These are the corner posts of a machine guard, 1,390 mm high and the same for all four corners, 160 a year. Each meets two 45 × 45 mm horizontal rails, centred 22.5 mm from its ends, which have an M8 thread in the middle of their end faces; between the rails, the gasketed edge of a 5 mm pane goes 11 mm into the post and is 8.2 wide. A front post also carries an 8.5 kg door, 584 wide, on two hinges 1,120 mm apart with M5 screws, which must adjust in height, as must whatever a customer wants added later.

A pane groove and movable M5 fixings along the whole height both call for slotted profile, so the post is 45 × 45 extruded 6063 with an 8.2 mm slot in each side. It is sawn to 1,390, drilled in a jig and anodised. The slots are 12.2 deep and take the 11 mm pane edge; slot nuts hold the hinges at any height. The hinge pins stand 0.30 m from the door's middle, so its weight pulls each hinge sideways with only 8.5 × 9.8 × 0.30/1.12 = 22 N.

The only drilling is a 6 mm hole through the core near each end, 22.5 mm in. The rail's M8 screw has its head inside the post's slot, behind the 4.5 mm lips, and a hexagon key reaches it through this hole from the far side. No bracket shows, and a post with two such holes fits any corner. The edges of the sawn ends are broken, as people touch them.

CAD program (CadQuery, mm):

```python
"""Guard post."""

import cadquery as cq

DECK_Z, TOP_Z = 605, 1995  # foot and head of the upper frame and the guard
PROFILE = 45  # guard profiles
SLOT, LIP, SLOT_DEPTH = 8.2, 4.5, 12.2  # slot 8 of the 45 mm profile
SLOT_FLOOR = PROFILE / 2 - SLOT_DEPTH

length = TOP_Z - DECK_Z  # lies along x, about its middle
end = (-length / 2, 0, 0)

extrusion = (
    cq.Workplane("YZ", origin=end)
    .rect(PROFILE, PROFILE)
    .extrude(length)
    .edges("|X")
    .fillet(2.5)
)
core = cq.Workplane("YZ", origin=end).circle(3.4).extrude(length)
corners = (
    cq.Workplane("YZ", origin=end)
    .rarray(33.5, 33.5, 2, 2)
    .rect(7.5, 7.5)
    .extrude(length)
    .edges("|X")
    .fillet(1)
)
extrusion = extrusion.cut(core).cut(corners)

face, under = PROFILE / 2, PROFILE / 2 - LIP
half = [(face, SLOT / 2), (under, SLOT / 2), (under, 11), (13.5, 11), (SLOT_FLOOR, 7.8)]
slot = (
    cq.Workplane("YZ", origin=end)
    .polyline([*half, *[(u, -v) for u, v in half[::-1]]])
    .close()
    .extrude(length)
)
for i in range(4):
    extrusion = extrusion.cut(slot.rotate((0, 0, 0), (1, 0, 0), 90 * i))

holes = (
    cq.Workplane("XY", origin=(0, 0, -SLOT_FLOOR))
    .pushPoints([(s * (length - PROFILE) / 2, 0) for s in (-1, 1)])
    .circle(6 / 2)
    .extrude(2 * SLOT_FLOOR)
)

result = extrusion.cut(holes)
```
